- Drives a 20 mm stroke in a 25 bore, with air up to 10 bar on either side.
- It stops on two elastic rings whose faces are 35.5 apart. Each touches it between 16.8 and 21.8 diameter, with up to 1,750 N.
- Rod: a 5.98 spigot reaching 13.9 back from the piston's front face, with a shoulder about 10 across at that face. An M6 washer, 12 x 1.6, and a nut clamp the piston from behind. The washer must lie flush.
- It carries two lip seals 19 x 25 x 2.9, a split magnet ring 15.5 x 21.8 x 2.4, a split guide band 22 x 24.7 x 3.8, and a 6 x 1.5 O-ring against the rod.
- Switches outside the cylinder must sense the magnet.
- Yearly need: 4,000.

Stops 35.5 apart and a stroke of 20 leave exactly 15.5 for the length, and everything must share it. The magnet therefore sits under the guide band, in a deeper groove in the same place. The lip seals go either side, leaving four lands of 1.3.

The end lands take the stops. About 1,040 N of the 1,750 N falls outside the seal groove's 19 root and bends the land with about 45 MPa. Aluminium 6061-T6 carries that easily, and being non-magnetic it leaves the magnet's field to the switches.

The body is 24.3 across, smaller than the 24.7 band, so the band touches the bore first.

At the rear a 12.5 recess, 1.6 deep, hides the washer. Under it an 8.3 x 2 recess squeezes the O-ring by 23%. Bore, grooves and outside are turned in one chucking, which keeps them concentric.

The model, in build123d:

```python
"""Piston. Stands on its front face."""

from build123d import *

BORE = 25
EDGE = 0.3  # broken edges, and the mouths of holes
SEAL_GROOVE_W = 3.15
PISTON_D, PISTON_LAND, SEAL_ROOT_D = 24.3, 1.3, 19
BAND_ROOT_D = 22
BAND_GROOVE_W = 4
MAGNET_ROOT_D = 15.5
MAGNET_GROOVE_W = 2.5
PISTON_L = 4 * PISTON_LAND + 2 * SEAL_GROOVE_W + BAND_GROOVE_W
SEAL_GROOVES = (PISTON_LAND, PISTON_L - PISTON_LAND - SEAL_GROOVE_W)
PISTON_HOLE = 6  # H7
WASHER_T = 1.6
WASHER_SINK_D = 12.5
SPIGOT_RING_D = 8.3
SPIGOT_RING_DEPTH = 2
SPIGOT_L = PISTON_L - WASHER_T
LOW = (Align.CENTER, Align.CENTER, Align.MIN)


def half_section(*points):
    """A half section (radius, z), to be revolved about z."""
    with BuildSketch(Plane.XZ) as section:
        Polygon(*points, align=None)
    return section.sketch


def sunk(d, depth, mouth=EDGE):
    """A flat-bottomed hole below z = 0, with a chamfered mouth."""
    with BuildPart() as room:
        revolve(half_section((0, 0), (d / 2 + mouth, 0), (d / 2, -mouth), (d / 2, -depth), (0, -depth)), Axis.Z)
    return room.part


def groove(root_d, z, width):
    """The half section of an outside groove from z to z + width."""
    return half_section((root_d / 2, z), (BORE, z), (BORE, z + width), (root_d / 2, z + width))


with BuildPart() as piston:
    Cylinder(PISTON_D / 2, PISTON_L, align=LOW)
    Hole(PISTON_HOLE / 2)
    chamfer(piston.edges().filter_by(GeomType.CIRCLE), EDGE)
    for z in SEAL_GROOVES:
        revolve(groove(SEAL_ROOT_D, z, SEAL_GROOVE_W), Axis.Z, mode=Mode.SUBTRACT)
    revolve(groove(BAND_ROOT_D, (PISTON_L - BAND_GROOVE_W) / 2, BAND_GROOVE_W), Axis.Z, mode=Mode.SUBTRACT)
    revolve(groove(MAGNET_ROOT_D, (PISTON_L - MAGNET_GROOVE_W) / 2, MAGNET_GROOVE_W), Axis.Z, mode=Mode.SUBTRACT)
    with Locations((0, 0, PISTON_L)):
        add(sunk(WASHER_SINK_D, WASHER_T), mode=Mode.SUBTRACT)
    with Locations((0, 0, SPIGOT_L)):
        add(sunk(SPIGOT_RING_D, SPIGOT_RING_DEPTH), mode=Mode.SUBTRACT)

result = piston.part
```
